Behind the drawers of a vanity desk's top case, one part closes the back and holds two steel supports that keep a tall mirror upright. x is from the centreline, h from the case floor's upper face.

- The desk top's underside is at h = 85.
- Floor and top each carry 8 mm dowels standing 19 mm out, at x = 0 and ±352, 9 mm in from the desk's rear face.
- Uprights 18 mm thick meet the front at x = ±277 and ±607.5. End mirrors begin at x = ±616.5.
- The drawers end 60 mm ahead of the desk's rear face.
- Each support, at x = ±300, has M6 bolts at h = 19 and 66 that reach 17 mm in. Flanged nuts are supplied: 19 mm flange, 8 mm hole.
- Pushes on the mirror pull an upper bolt rearwards with up to 2.7 kN.
- Wall straps at x = ±450, h = 42.5 are held by 4 mm wood screws reaching 13.5 mm in.
- 600 are needed a year.

The bolt pull decides how the nuts sit. Their 8 mm holes go through the board and the nuts are driven in from the drawer side, so the pull presses each flange against the board. With 2.7 kN on about 233 mm² of flange, the MDF sees 11.6 MPa, which may dent it and is to be tested. At x = ±300 the flanges clear the inner uprights by 4.5 mm.

The board is 18 mm MDF, 1,233 x 85 mm, with melamine on the rear face. That thickness takes the bolts' 17 mm reach and leaves 5 mm each side of an 8 mm dowel hole in the edge. Those holes are 20 deep, 1 mm more than the dowels need.

The strap screws get blind pilots, 2.8 mm and 14 deep. With no grooves or cut-outs, a saw and drilling jigs make the whole part, and the router is not needed.

The model, in CadQuery:

```python
"""Case back. Its rear face lies on z = 0, and y runs up from mid-height: y = h - 42.5."""

import cadquery as cq

BOARD = 18
CLAD_GLASS = 3
BED = 0.5
CLAD = CLAD_GLASS + BED
DOWEL_D = 8
EDGE_BORE = 20
PILOT = 2.8
PILOT_L = 14
INSERT_HOLE = 8
WIDTH = 1240
HEIGHT = 800
TOP_T = 30
PED_H = 660
FOOT_H = 7
SEAM = FOOT_H + PED_H
CASE_W = WIDTH - 2 * CLAD
CASE_H = HEIGHT - TOP_T - SEAM
CASE_Z = SEAM + CASE_H / 2
UPRIGHT_H = CASE_H - BOARD
UPRIGHT_Z = CASE_Z + BOARD / 2
BACK_DOWELS = (-352, 0, 352)  # beside the rear supports
STRAP_XS = (-450, 450)
CORE_T = 25
FELT = 2
CORE_Z = HEIGHT + FELT + CORE_T
SUPPORT_X = 300
LOWER_BOLTS = (-123, -76)
BACK_BOLTS = [(s * SUPPORT_X, CORE_Z + h - UPRIGHT_Z) for s in (-1, 1) for h in LOWER_BOLTS]


back = (
    cq.Workplane("XY")
    .rect(CASE_W, UPRIGHT_H)
    .extrude(-BOARD)
    .pushPoints(BACK_BOLTS)
    .hole(INSERT_HOLE)
    .pushPoints([(x, 0) for x in STRAP_XS])
    .hole(PILOT, PILOT_L)
)

for edge in ("<Y", ">Y"):
    back = (
        back.faces(edge)
        .workplane(centerOption="CenterOfBoundBox")
        .pushPoints([(x, 0) for x in BACK_DOWELS])
        .hole(DOWEL_D, EDGE_BORE)
    )

result = back
```
